Each satellite antenna on the mower stands on a post on a folded steel crossbar, 54 mm wide and 3 mm thick, with a 12.3 mm hole at the post's place. Heights are from the crossbar's top face.

The antenna weighs 0.38 kg. It has a 5/8-11 UNC thread 18 mm deep and a flat seat 34 mm across around it. Its cable socket is 46 mm off the axis and opens downwards 6 mm above the seat; plug and cable need 35 mm above the crossbar. The antenna must stand square and must not shift, because heading is computed from the direction of the line between the two.

A 3 g jolt gives 11 N sideways. Full weather. Two per machine, so 800 a year.

Squareness matters more than strength here: 11 N is nothing for a steel post. I turn it from S235, which welds to the crossbar.

A 12 mm spigot, 3 mm long, drops into the crossbar's hole and locates the post. The body is 38 mm across, so it carries the antenna's whole 34 mm seat and has a broad foot on the 54 mm bar.

It is 33 mm high. With the socket 6 mm above the seat, that leaves 39 mm for plug and cable, and 35 are needed.

Above the seat is a 4 mm undercut at 12.5 mm, below the thread's root, so the antenna screws down flat onto the shoulder. Then come 12 mm of 5/8-11 thread, about five turns. Together they are 16 mm, 2 mm short of the antenna's bottom.

CAD program (CadQuery, mm):

```python
"""Post. Its origin is the lower end of the spigot, 3 mm below the crossbar's top face; z points up."""

import cadquery as cq

PLATE = 3
POST_H = 33
CHAMFER = 0.5

spigot = cq.Workplane("XY").circle(12 / 2).extrude(PLATE).faces("<Z").edges().chamfer(CHAMFER)

body = (
    cq.Workplane("XY", origin=(0, 0, PLATE))
    .circle(38 / 2)
    .extrude(POST_H)
    .edges("%CIRCLE")
    .chamfer(CHAMFER)
)

# 5/8-11 UNC antenna mount
neck = cq.Workplane("XY", origin=(0, 0, PLATE + POST_H)).circle(12.5 / 2).extrude(4)
thread = (
    cq.Workplane("XY", origin=(0, 0, PLATE + POST_H + 4))
    .circle(15.875 / 2)
    .extrude(12)
    .edges("%CIRCLE")
    .chamfer(CHAMFER)
)

result = spigot.union(body).union(neck).union(thread)
```
